The U-shaped yoke of a camera gimbal has a groove for leads along its outside, and each half needs a cover. One part should serve left and right.

Datum: the ball's centre; x points to the side, y back along the roll axis. The yoke's side face is at x 41.5 and its back face at y 48, joined by a bend of radius 33.5. It is 16 high, with a groove 4 high in the middle. At the side it ends in a disc of 30 round the x axis, with a pocket 23.5 across. A motor of radius 14 sits behind the yoke on the roll axis.

A metal pin, 3 mm thick and 27.8 from the roll axis, stops the roll at ±70° by meeting the yoke's upper edge, left or right. It must strike the yoke itself. Outdoors; 200 a year.

Yoke and groove are alike above and below the middle. So a cover that is symmetrical in height fits the right side, and the left when turned over about the roll axis.

It is a skin 1.5 thick that starts at x 16, 2 clear of the motor, follows the bend at an outer radius of 35 and ends in a disc of 30 over the pocket. The shape is printed in PA12; 200 a year do not pay for a mould.

The band is 12 high on a yoke of 16. Set back by 2 at each edge, it leaves the metal edge to the stop pin; a full-height cover could be struck and peeled off. On each side of the groove 4 mm of flat land remain for double-sided tape, so the cover can be lifted to reach screws and leads.

The model, in build123d:

```python
"""Yoke cover."""

from build123d import *

GM_D = 28
YOKE_IN = 36.5
YOKE_T = 5
YOKE_H = 16
YOKE_BACK = 48
YOKE_R = 33.5
YOKE_DISC = 30
COVER_T = 1.5
RIGHT = (1, 0, 0)
CUT = Mode.SUBTRACT
STANDING = (Align.CENTER, Align.CENTER, Align.MIN)


def facing(at, way):
    """A place whose z axis points that way."""
    return Plane(origin=at, z_dir=way).location


def rod(d, at, way, length, mode=Mode.ADD):
    with Locations(facing(at, way)):
        Cylinder(d / 2, length, align=STANDING, mode=mode)


def block(xs, ys, zs, mode=Mode.ADD):
    with Locations((sum(xs) / 2, sum(ys) / 2, sum(zs) / 2)):
        Box(abs(xs[1] - xs[0]), abs(ys[1] - ys[0]), abs(zs[1] - zs[0]), mode=mode)


def both(size):
    return (-size / 2, size / 2)


def yoke_plan(outer, inner, start=0):
    """A band of the yoke's plan, between two depths under its outer face."""
    with BuildSketch() as sketch:
        for depth, mode in ((outer, Mode.ADD), (inner, CUT)):
            with Locations((0, YOKE_BACK - depth)):
                RectangleRounded(2 * (YOKE_IN + YOKE_T - depth), 200, YOKE_R - depth, align=(Align.CENTER, Align.MAX), mode=mode)
        with Locations((0, start)):
            Rectangle(200, 200, align=(Align.CENTER, Align.MIN), mode=Mode.INTERSECT)
    return sketch.sketch


with BuildPart() as part:
    extrude(yoke_plan(-COVER_T, 0), YOKE_H / 2 - 2, both=True)
    block((-100, GM_D / 2 + 2), (0, 100), both(YOKE_H), CUT)
    rod(YOKE_DISC, (YOKE_IN + YOKE_T, 0, 0), RIGHT, COVER_T)

result = part.part
```
